Needed: 500 rings a year that hold the fixed inner ring of a crossed roller bearing down on its post, inside a hollow-shaft motor. From the mounting face, the bearing (100 mm bore, clamping face up to 113 mm across) ends at 80 mm. The post inside it ends at 76 mm, apart from a collar 83 mm across that goes on to 79.5 mm, and it can be drilled through from below. The turning table covers all this with a groove from 83 to 133 mm across and 87 mm high, whose inner lip comes down to 80 mm. The table's tilting moment of 240 N m tries to lift the bearing ring, and the ring must not touch anything that turns.

The ring has to press on the bearing and nothing else. Its flange, 113 mm across and 6 mm thick, lies on the bearing's face, and its 99.96 mm spigot centres it in the bearing's bore. The spigot stops 0.3 mm above the post, so the screws' force goes into the bearing.

The bore is 84 mm. It passes the collar and the turning lip with 0.5 mm all round, which also makes a dust labyrinth. The top stays 1 mm below the groove's roof.

An 8 mm sink for an M4 head on the 92 mm screw circle would leave no wall toward that bore. So the ring is tapped M4 in eight places and drawn down from below. Tilt puts 4 × 240 / (8 × 0.092) = 1.3 kN on the worst screw, against 2.5 kN of preload. Turned from C45 tube, with spigot and clamping face in one chucking, then blackened. A pressed dowel sets the angle, so that holes and threads meet.

CAD program (CadQuery, mm):

```python
"""Inner clamp ring."""

import math
import cadquery as cq

LEAD_IN = 0.5
BREAK = 0.3
DRILL_POINT = 140
PILOT_PLAY = 0.04
LABYRINTH, CLAMP_GAP = 0.5, 0.3  # with this clamp gap the ring still bears on a bearing that is 0.12 narrow
BEARING_ID = 100
BEARING_W = 20
BEARING_Z = 60
INNER_SHOULDER_D = 113
BEARING_TOP = BEARING_Z + BEARING_W
LIP_D = 83
HUB_TOP = 76
INNER_CLAMP_TOP = 86
INNER_PCD = 92
INNER_SCREWS = 8
DOWEL_L = 10
DOWEL_PRESS_D = 3.98


def polar(r, angle):
    return r * math.cos(math.radians(angle)), r * math.sin(math.radians(angle))


def bolt_circle(pcd, count, start=0):
    return [polar(pcd / 2, start + 360 * k / count) for k in range(count)]


def drafted(height, angle):
    return height * math.tan(math.radians(angle))


INNER_AT = bolt_circle(INNER_PCD, INNER_SCREWS)
CLAMP_DOWEL_AT = polar(INNER_PCD / 2, 22.5)
CLAMP_ID = LIP_D + 2 * LABYRINTH
SPIGOT_Z = HUB_TOP + CLAMP_GAP
INNER_CLAMP_OUTSIDE = [((BEARING_ID - PILOT_PLAY) / 2, SPIGOT_Z), ((BEARING_ID - PILOT_PLAY) / 2, BEARING_TOP),
                       (INNER_SHOULDER_D / 2, BEARING_TOP), (INNER_SHOULDER_D / 2, INNER_CLAMP_TOP)]
INNER_CLAMP_INSIDE = [(CLAMP_ID / 2, SPIGOT_Z), (CLAMP_ID / 2, INNER_CLAMP_TOP)]


def reamer_drill(d):
    return round(d - 0.2, 1)


def reamed(d, depth, angle=DRILL_POINT):
    """A hole into +z: reamed to d, and drilled on to the drill's point."""
    drill, drilled = reamer_drill(d), depth + 1
    point = drafted(drill / 2, 90 - angle / 2)
    return (
        cq.Workplane("XZ")
        .polyline([(0, 0), (d / 2, 0), (d / 2, depth), (drill / 2, depth), (drill / 2, drilled), (0, drilled + point)])
        .close()
        .revolve(360, (0, 0, 0), (0, 1, 0))
    )


ring = (
    cq.Workplane("XZ")
    .polyline(INNER_CLAMP_OUTSIDE + INNER_CLAMP_INSIDE[::-1])
    .close()
    .revolve(360, (0, 0, 0), (0, 1, 0))
)
ring = ring.edges(cq.selectors.RadiusNthSelector(-1)).edges("<Z").chamfer(BREAK)
ring = ring.faces("<Z or >Z").edges().chamfer(LEAD_IN)

ring = (
    ring.faces(">Z")
    .workplane(origin=(0, 0, INNER_CLAMP_TOP))
    .pushPoints(INNER_AT)
    .hole(4)
)
ring = ring.cut(reamed(DOWEL_PRESS_D, DOWEL_L / 2).translate((*CLAMP_DOWEL_AT, SPIGOT_Z)))

result = ring
```
